We need a pin that guides the overflow valve of a vacuum pump. The valve is a 1.8 kg weight that lifts 20 mm straight up when gas pushes it, and falls back by its own weight.

Take the underside of the valve's lid as z = 0, with z up. The lid has a blind M10 thread there, 16.5 mm deep. The pin hangs from it into the valve, where a conductive plastic bush of Ø16 bore slides on it. With the valve shut the bush spans z = -63 to -20; fully lifted it spans -43 to 0. Below the bush the valve has a Ø18 hole, whose floor rises to z = -65 when it's lifted.

The pin meets solvent vapour below 200 °C. It must also carry static charge from the bush to the lid. A fitter has to be able to tighten it. 300 a year.

The pin has to stay in the bush over the whole lift, resist solvent and conduct. Stainless 304, turned from bar, does all three without a coating that could rub off.

The guide is Ø15.7, which leaves 0.3 mm of play in the Ø16 bush, so that the valve can drop by its weight alone. It is 62 mm long. With the valve shut it fills the bush to within 1 mm of its lower end, and with the valve lifted it still clears the hole's floor by 3 mm. A 1 mm chamfer leads it into the bush.

The M10 stud ends 14 mm above the shoulder, short of the thread's 16.5 mm, so the shoulder seats firmly on the lid and makes the electrical contact. A Ø7.6 neck, 2.5 mm long, lies below the thread's core, so the thread can run out before the shoulder. Two flats, 13 mm across and 8 mm long, take a spanner.

The part in CadQuery (millimetres):

```python
"""Guide pin. Its shoulder lies at z = 0, under the lid."""

import cadquery as cq

LEAD_IN = 1
PIN_D = 16
PIN_L = 62
PIN_THREAD = 10
PIN_STUD_L, PIN_NECK_D, PIN_NECK_L = 14, 7.6, 2.5
PIN_FLATS = 13
PIN_FLATS_L = 8
PIN_PLAY = 0.3

shank = (
    cq.Workplane("XY")
    .circle((PIN_D - PIN_PLAY) / 2)
    .extrude(-PIN_L)
    .faces("<Z")
    .chamfer(LEAD_IN)
)
neck = cq.Workplane("XY").circle(PIN_NECK_D / 2).extrude(PIN_NECK_L)
stud = (
    cq.Workplane("XY", origin=(0, 0, PIN_NECK_L))
    .circle(PIN_THREAD / 2)
    .extrude(PIN_STUD_L - PIN_NECK_L)
    .faces(">Z")
    .chamfer(LEAD_IN)
)

# spanner flats
flats = (
    cq.Workplane("XY")
    .rarray(PIN_FLATS + PIN_D, 1, 2, 1)
    .rect(PIN_D, PIN_D)
    .extrude(-PIN_FLATS_L)
)

result = shank.cut(flats).union(neck).union(stud)
```
